- Front end of a floating air cylinder that frees a spindle's tool. On release the cylinder moves 1 mm back; this part must then catch a collar on the shaft, so that the force bypasses the bearings.
- Datum: rear face of the bearing seat, z = 0, rearward. Angles run counter-clockwise from the right, seen from the rear.
- Cylinder barrel: 120 mm across, from z = 7, hollow inside 90 mm. Six M6 bolts reach forward through it to z = 1, on a 109 mm circle from 0°.
- Shaft nut, fitted later: 43 mm neck to z = 8, then the 52 mm collar.
- Guides: three 6 mm shoulder screws on an 82 mm circle from 90°. Springs round them push forward at z = 7, with 0.16 kN in all.
- Seal air must pass to three 5.5 mm holes in the seat, on the same circle from 30°.
- Force on the collar: up to 8.9 kN.
- Room: a 126 mm bore. Quantity: 1,500 yearly.

The collar pulls near the plate's bore and the bolts hold it near the rim, about 30 mm further out, so bending decides the material. Taken as a ring twisted by 8.9 kN, it sees 6 × 8,900 × 30 / (2π × 22.5 × 7² × 0.83), or about 280 MPa, on a section through a guide hole. 6061-T6 aluminium yields at about that, so the plate is 42CrMo4, turned from hollow bar and blackened.

- **Bore, 45 mm:** clears the turning neck by 1 mm all round and leaves a 3.5 mm wide ring under the collar. That ring carries 8.9 kN / 533 mm² = 17 MPa.
- **Thickness, 7 mm:** fills the space between seat and barrel, and leaves the 1 mm running gap to the collar.
- **Bolt threads:** M6 straight through. The bolts engage 6 mm, one diameter, and end 1 mm short of the seat.
- **Guide holes, 6.1 mm:** slide on the shoulder screws.
- **Air holes:** three of 5.5 mm, in line with those in the seat.

CAD program (build123d, mm):

```python
"""Catch plate."""

from collections import namedtuple
from math import cos, radians, sin, tan
from build123d import *

COLLAR_NECK = 43
CYLINDER_D = 120
TIE_PCD = 109
CATCH_T = 7
FLOAT_PCD = 82
GUIDE_D = 6


def ring_of(pcd, count, start=0):
    return [(pcd / 2 * cos(a), pcd / 2 * sin(a)) for a in (radians(start + 360 * k / count) for k in range(count))]


def on_rear(points, z):
    return [Pos(x, y, z) for x, y in points]


TIES, GUIDES, VENTS = ring_of(TIE_PCD, 6), ring_of(FLOAT_PCD, 3, 90), ring_of(FLOAT_PCD, 3, 30)
Holes = namedtuple("Holes", "places d depth pitch flat", defaults=(0, False))
POINT = tan(radians(31)) / 2  # length of a drill's point for each mm of its diameter
CATCH_HOLES = {
    "seal air": Holes(on_rear(VENTS, CATCH_T), 5.5, CATCH_T + 1),
    "guide holes": Holes(on_rear(GUIDES, CATCH_T), GUIDE_D + 0.1, CATCH_T + 1),
    "tie bolts": Holes(on_rear(TIES, CATCH_T), 6, CATCH_T + 2, 1)}
CUT = Mode.SUBTRACT
UP = (Align.CENTER, Align.CENTER, Align.MIN)


def rod(d, z0, z1, mode=Mode.ADD):
    with Locations((0, 0, z0)):
        Cylinder(d / 2, z1 - z0, align=UP, mode=mode)


def bore(d, z0, z1):
    rod(d, z0, z1, CUT)


def bevel(size, *corners):
    """Chamfers the round edges at (diameter, z)."""
    circles = edges().filter_by(GeomType.CIRCLE)
    chamfer([e for e in circles for d, z in corners if abs(2 * e.radius - d) + (e.arc_center - (0, 0, z)).length < 0.001], size)


def drill(table):
    for places, d, depth, pitch, flat in table.values():
        core, deep = round(d - pitch, 1), depth + 3 * pitch
        with Locations(*places):
            bore(d, -depth, 0)
            if pitch:
                bore(core, -deep, 0)
            if not flat:
                with Locations(Pos(0, 0, -deep) * Rot(180, 0, 0)):
                    Cone(core / 2, 0, core * POINT, align=UP, mode=CUT)


with BuildPart() as plate:
    rod(CYLINDER_D, 0, CATCH_T)
    bore(COLLAR_NECK + 2, 0, CATCH_T)
    bevel(0.5, (CYLINDER_D, 0), (CYLINDER_D, CATCH_T))
    drill(CATCH_HOLES)

result = plate.part
```
